Design the cover that closes a 24-tube centrifuge rotor at 13,300 rpm. Leaks must stay inside and be visible from outside. Heights are from the rotor's rims.

- Two rubber lips, at 12.6 and 63.4 mm radius, stand 1.5 mm up and need 0.8 mm of bend. At speed the outer one pushes up with an estimated 55 N.
- The outer rim is 137 mm across, its outside free for 12 mm down.
- There is room 10 mm down between 20 and 53 mm radius, and 4 mm down round the central pin.
- The pin is 11 mm thick, with a groove from 2.4 to 6.7 mm up. A 4 mm catch lies on the cover and hooks under the groove's top edge.
- The knob seats out to 19 mm radius. Its two snap legs, 8 mm wide, stand 8.7 to 9.9 mm either side of the axis, with barbs 2.2 mm below its seat.

Expect ethanol and 121 °C steam. 4,000 a year.

Clear PSU shows a leak and stands repeated steam. It is injection moulded with a nearly even 2 mm wall.

The catch fixes the top face at 2.7 mm, so the underside lies at 0.7 mm and bends both lips by 0.8 mm. The cover is held at its middle and pushed up near its edge. A flat 2 mm disc would rise there by more than that bend, so a ring-shaped dip 8.5 mm deep stiffens it. The dip also leaves room for fingers beside the knob.

A neck with an 11.2 mm bore guides the cover on the pin. Its bearing length of 5.2 mm exceeds the 4.3 mm groove, so it can't drop in and tilt. The two slots for the knob's legs lie inside the inner seal and open no way for a spill.

The skirt overlaps the rim by 5.3 mm with about 0.6 mm or more of clearance. It carries the gate, which keeps the mark off the sealing faces.

The model, in FreeCAD:

```python
"""Rotor cover; z = 0 is its flat underside, 0.7 mm above the rotor's rims."""

import math

import FreeCAD as App
import Part
from FreeCAD import Vector

SIDES = (1, -1)
COVER_T = 2
COVER_NECK = [(5.6, -3.2), (6.4, -4), (7.2, -4)]  # longer than the pin's groove, so it stays guided
COVER_UNDERSIDE = [(7.4, 0), (21, 0), (29, -8.5), (42, -8.5), (52, 0), (69.2, 0), (69.4, -6)]
KNOB_LEG_Y = 8.7
KNOB_LEG_W = 8


def corner_radius(x, z):
    if 20 < x < 60:
        return 4
    if x > 70 and z > 0:
        return 1.5 * COVER_T
    if (x, z) == COVER_UNDERSIDE[-2]:
        return COVER_T / 2  # the skirt's root
    return 0


low, high = COVER_UNDERSIDE[2][1] + COVER_T, COVER_T
section = [*COVER_NECK, *COVER_UNDERSIDE, (71.4, -6), (71.2, high), (51.2, high), (41.2, low), (29.9, low), (21.9, high), (COVER_NECK[0][0], high)]
points = [Vector(x, 0, z) for x, z in section]

# Start, middle and end of the arc at each corner; a sharp corner has just its point
corners = []
for i, p in enumerate(points):
    radius = corner_radius(*section[i])
    if not radius:
        corners.append([p])
        continue
    to_previous = (points[i - 1] - p).normalize()
    to_next = (points[(i + 1) % len(points)] - p).normalize()
    half = to_previous.getAngle(to_next) / 2
    inward = (to_previous + to_next).normalize()
    setback = radius / math.tan(half)
    corners.append([
        p + to_previous * setback,
        p + inward * (radius / math.sin(half) - radius),
        p + to_next * setback,
    ])

edges = []
for i, corner in enumerate(corners):
    if len(corner) == 3:
        edges.append(Part.Arc(*corner).toShape())
    edges.append(Part.makeLine(corner[-1], corners[(i + 1) % len(corners)][0]))

cover = Part.Face(Part.Wire(edges)).revolve(Vector(0, 0, 0), Vector(0, 0, 1), 360)
for side in SIDES:
    slot = Part.makeBox(
        KNOB_LEG_W + 0.2, 1.9, 3 * COVER_T,
        Vector(-(KNOB_LEG_W + 0.2) / 2, side * (KNOB_LEG_Y + 0.3) - 1.9 / 2, -1.5 * COVER_T),
    )
    cover = cover.cut(slot)

result = cover
Part.show(result)
```
